- Sits inside a small pump roller and keeps its two ball bearings at the right distance.
- The roller is 12.8 mm long with a 6.02 mm bore. The bearings are 3 x 6 x 2.5 mm, and their outer rings end flush with the roller's ends.
- Their inner rings are 3.9 mm across and stand 0.25 mm proud of the outer rings on both sides.
- A fixed 2.98 mm pin runs through everything. Roller and outer rings turn; pin and inner rings don't.
- No radial load reaches this part, only a light push along the pin during assembly.
- It may get wet if the pump's hose splits.
- Ten per pump, 1,000 a year.

The length is what counts. From 12.8 mm I take two bearings of 2.5 mm and two inner-ring steps of 0.25 mm, which leaves 7.3 mm. Cut to that, the spacer touches only the inner rings, and the bearings come out flush.

It stands still while the roller turns round it, so it must not rub. A 3.1 mm bore slips over the pin and lets the part shift 0.06 mm. With 5.5 mm outside there is 0.26 mm to the roller's bore, so at least 0.2 mm always remains. The end faces are wider than the inner rings but stay 0.25 mm off the outer ones.

That gives a 1.2 mm wall, stout enough to turn, drill and face to length from bar. 303 stainless cuts cleanly and survives a leak.

CAD program (build123d, mm):

```python
"""Roller spacer. ."""

from build123d import *

ROLLER_L = 12.8
ROLLER_BEARING, ROLLER_STANDOFF = (3, 6, 2.5, 3.9), 0.25  # its inner ring is that much wider on each side
ROLLER_SPACER = (5.5, 3.1, ROLLER_L - 2 * (ROLLER_BEARING[2] + ROLLER_STANDOFF))  # between the inner rings
ABOVE = (Align.CENTER, Align.CENTER, Align.MIN)


def drum(d, z0, z1, mode=Mode.ADD):
    with Locations((0, 0, z0)):
        Cylinder(d / 2, z1 - z0, align=ABOVE, mode=mode)


def ring(outer, bore, length, edge=0.0):
    with BuildPart() as part:
        drum(outer, 0, length)
        if edge:
            chamfer(part.edges().filter_by(GeomType.CIRCLE), edge)
        if bore:
            drum(bore, 0, length, Mode.SUBTRACT)
    return part.part


result = ring(*ROLLER_SPACER)
```
